When a pole of our 480 V transfer switch opens, an arc burns from its fixed contact tip. This part must lead the arc's foot away from the tip, along the copper terminal, to the lowest plate of the arc chute. It carries no load current.

The datum is the centre of an M8 bolt on the terminal's top face. That bolt also holds the terminal down; its washer is 18 mm across, and washer and head stand 7.3 mm above whatever they clamp.
- The tip, 20 mm wide and 3 mm high, ends 35 mm inward.
- The lowest plate's underside is 17 mm up, and its outer edge 15 mm outward.
- The cable lug's palm begins 23 mm outward.
- The chute's cheeks stand 59 mm apart.

Faults reach a 45 kA peak. Make 4,800 a year, for dry indoor use.

The arc's foot would burn the copper terminal, so it gets a path of steel, which melts some 400 K higher. Steel DC01 of 2 mm is laser cut, bent once and zinc plated.

The strip is 24 mm wide, a little more than the tip and enough for the whole washer. It starts 34.5 mm inward of the bolt, which leaves a gap of only 0.5 mm for the arc to cross from the tip.

Its outer end turns up to 13 mm. There it stands higher than the bolt's head, which reaches 9.3 mm. The upturned edge lies 4 mm below the lowest plate and 4 mm outside its rim, so it is 5.7 mm away, against 7.7 mm from the bolt's head. The arc therefore finds its shortest way to the plates from this edge. The end stays 2 mm clear of the lug. A 9 mm hole takes the M8 bolt, so the runner needs no fastener of its own.

The model, in OpenSCAD:

```openscad
// Arc runner. Leads the arc's foot from the fixed tip to the lowest plate.

$fn = 96;

TERMINAL_BOLT = 335;
TIP = 20;
TIP_REACH = 85;
SHAFT = 205;
RUNNER_T = 2;

start = SHAFT + TIP_REACH + TIP / 2 + 0.5 - TERMINAL_BOLT;
end = 21;
height = 13;
width = 24;
eps = 0.1;

function arc(centre, r, from, to, steps = $fn / 4) =
    [for (i = [0 : steps])
        let (a = from + (to - from) * i / steps)
        centre + r * [cos(a), sin(a)]];

// The section of a bent sheet, with the bend's inner radius equal to its thickness.
module folded(start, end, height, t) {
    bend = [end - 2 * t, 2 * t];
    polygon(concat(
        [[start, 0]],
        arc(bend, 2 * t, -90, 0),
        [[end, height], [end - t, height]],
        arc(bend, t, 0, -90),
        [[start, t]]
    ));
}

difference() {
    rotate([90, 0, 90])
        linear_extrude(width, center = true)
            folded(start, end, height, RUNNER_T);
    translate([0, 0, -eps])
        cylinder(r = 4.5, h = RUNNER_T + 2 * eps);
}
```
